This part anchors both the clamp lever and the lid hinge to a glass jar's neck. Datum: the jar's axis, at mid-height of the neck groove; x is sideways, front is negative y.

- Groove: floor radius 39.6 mm, 1.4 mm high there before its 0.5 mm corner radii, and widening outward. Bead above, 41.8 mm radius; ledge below, 42 mm.
- Lever: two 2 mm pins on the line y = -46.5, z = 0, pointing inward and ending at x = ±3. Its side arms run at x = ±10.7. It turns on these pins and pulls up with 75 N at worst.
- Lid hinge: two eyes of 2.4 mm bore at x = ±7, turning about y = 47.4, z = 0, and pulling up with 43 N.
- A closed link at y = 43, its opening 20.6 mm wide and 2.4 mm high, is added last to tie the rear together.

It must go on over the bead. Kitchen damp and dishwashers. 500,000 a year.

One piece of 2 mm hard-drawn galvanised steel wire does all three jobs, formed on a wire machine from coil. It is open at the rear, so it can spread over the bead.

The ring's centre line is 40.6 mm in radius, which puts the wire on the groove floor and under the bead. At the front it curls into two upright eyes, 16 mm apart. Their 2.4 mm bore gives the lever pins 0.4 mm of play. A short bridge joins the eyes close to the glass.

The lever pulls 6.8 mm in front of where the wire leaves its ring. Per side that is 37.5 N × 6.8 mm / 0.785 mm³ = 325 MPa, comfortable for this wire.

At the rear the ends leave the ring at x = ±8.6, splay to ±10.2 and turn inward as hinge pins. The splay stops the link from sliding off rearward. The pins stop at x = ±2.5, about 4.5 mm past where the lid's eyes bear on them.

The part in OpenSCAD (millimetres):

```openscad
// Neck wire.

$fn = 96;
ARC_STEP = 2; // degrees of a bend between two sections of the wire

WIRE = 2;
BEND_R = 2.2; // on the centre line: an eye is 0.4 larger than its pin
NECK_RING_R = 40.6;
EYE_X = 8;
EYE_SPREAD = 0.8;
BRIDGE_X = 2.2; // the bridge arches from eye to eye
BRIDGE_DROP = 1;
BRIDGE_R = 14;
BRIDGE_Y = -41.7;
PIVOT_Y = -46.5;
HINGE_Y = 47.4; // close to the glass, which keeps the hinge stiff
HINGE_PIN_END = 2.5;
HOOK_ROOT_X = 8.6; // the hooks splay, so that the link seats behind their elbows
HOOK_X = 10.2;
UP = [0, 0, 1];

function unit(v) = v / norm(v);
function tail(list) = [for (i = [1 : len(list) - 1]) list[i]];

// Where a straight wire from point runs onto a circle, which it then follows right-handed about axis.
function tangent_point(point, centre, radius, axis) =
    let (
        cosine = radius / norm(point - centre),
        spoke = unit(point - centre)
    )
    (spoke * cosine + cross(axis, spoke) * sqrt(1 - pow(cosine, 2))) * radius + centre;

// The corners at which a wire leaves its ring, and the ends of the arc between them.
function half_ring(radius, front_x, rear_x) =
    let (
        reach = norm([radius, BEND_R]),
        front = [front_x, -sqrt(pow(reach, 2) - pow(front_x, 2)), 0],
        rear = [rear_x, sqrt(pow(reach, 2) - pow(rear_x, 2)), 0],
        centre = [0, 0, 0]
    )
    [front, tangent_point(front, centre, radius, UP), tangent_point(rear, centre, radius, -UP), rear];

// An arc that leaves start along tangent and runs to end, as pairs of point and direction.
function tangent_arc(start, tangent, end) =
    let (
        ahead = unit(tangent),
        chord = end - start,
        half_sweep = acos(ahead * unit(chord)),
        inward = unit(chord - ahead * (ahead * chord)),
        radius = norm(chord) / (2 * sin(half_sweep)),
        steps = ceil(2 * half_sweep / ARC_STEP)
    )
    [
        for (i = [0 : steps])
            let (a = 2 * half_sweep * i / steps)
            [
                start + radius * (ahead * sin(a) + inward * (1 - cos(a))),
                ahead * cos(a) + inward * sin(a)
            ]
    ];

// The arcs of a polyline whose inner corners are rounded, each to its own radius.
function fillet_polyline(points, radii) =
    [
        for (i = [0 : len(radii) - 1])
            let (
                corner = points[i + 1],
                back = unit(points[i] - corner),
                ahead = unit(points[i + 2] - corner),
                half_angle = acos(back * ahead) / 2,
                setback = radii[i] / tan(half_angle)
            )
            each tangent_arc(corner + back * setback, -back, corner + ahead * setback)
    ];

// The right half of the centre line, from the middle of the bridge to the end of the hinge pin.
function neck_wire_path() =
    let (
        ring = half_ring(NECK_RING_R, EYE_X + EYE_SPREAD, HOOK_ROOT_X),
        front = ring[0],
        ring_start = ring[1],
        ring_end = ring[2],
        rear = ring[3],
        nose = [EYE_X, PIVOT_Y - BEND_R, 0],
        bridge_top = [EYE_X - EYE_SPREAD, BRIDGE_Y, 0],
        upper = unit(front - nose), // the two halves of an eye pass each other
        lower = unit(bridge_top - nose),
        eye_top = tangent_point(front, nose + upper * BEND_R, BEND_R, cross(upper, UP)),
        bridge = bridge_top - UP * BRIDGE_DROP,
        eye_foot = tangent_point(bridge, nose + lower * BEND_R, BEND_R, cross(UP, lower)),
        middle = [0, -NECK_RING_R, 0],
        bridge_end = [BRIDGE_X, -NECK_RING_R, 0],
        elbow = [HOOK_X, HINGE_Y, 0],
        pin_end = [HINGE_PIN_END, HINGE_Y, 0]
    )
    concat(
        [[middle, [1, 0, 0]]],
        fillet_polyline([middle, bridge_end, bridge, eye_foot], [BRIDGE_R, BEND_R]),
        tangent_arc(eye_foot, eye_foot - bridge, nose),
        tail(tangent_arc(nose, UP, eye_top)),
        fillet_polyline([eye_top, front, ring_start], [BEND_R]),
        tangent_arc(ring_start, ring_start - front, ring_end),
        fillet_polyline([ring_end, rear, elbow, pin_end], [BEND_R, BEND_R]), // hook and hinge pin
        [[pin_end, [-1, 0, 0]]]
    );

// The left half, run backwards to the middle of the bridge, and then the right half.
function both_halves(half) =
    concat(
        [
            for (i = [len(half) - 1 : -1 : 1])
                let (p = half[i][0], t = half[i][1])
                [[-p.x, p.y, p.z], [t.x, -t.y, -t.z]]
        ],
        half
    );

// A round wire along a path of points and directions; normal is square to the first direction.
module sweep_wire(path, d, normal) {
    last = len(path) - 1;

    // each section takes over the normal of the one before, so that the skin doesn't twist
    normals = [
        for (
            i = 0, n = normal;
            i <= last;
            n = unit(n - path[min(i + 1, last)][1] * (n * path[min(i + 1, last)][1])), i = i + 1
        ) n
    ];

    points = [
        for (i = [0 : last])
            let (side = cross(path[i][1], normals[i]))
            for (k = [0 : $fn - 1])
                let (a = 360 * k / $fn)
                path[i][0] + d / 2 * (normals[i] * cos(a) + side * sin(a))
    ];

    skin = [
        for (i = [0 : last - 1], k = [0 : $fn - 1])
            let (
                a = i * $fn + k,
                b = i * $fn + (k + 1) % $fn
            )
            each [[a, a + $fn, b + $fn], [a, b + $fn, b]]
    ];

    ends = [
        [for (k = [0 : $fn - 1]) k],
        [for (k = [$fn - 1 : -1 : 0]) last * $fn + k]
    ];

    polyhedron(points = points, faces = concat(skin, ends), convexity = 8);
}

module wire() {
    sweep_wire(both_halves(neck_wire_path()), WIRE, UP);
}

wire();
```
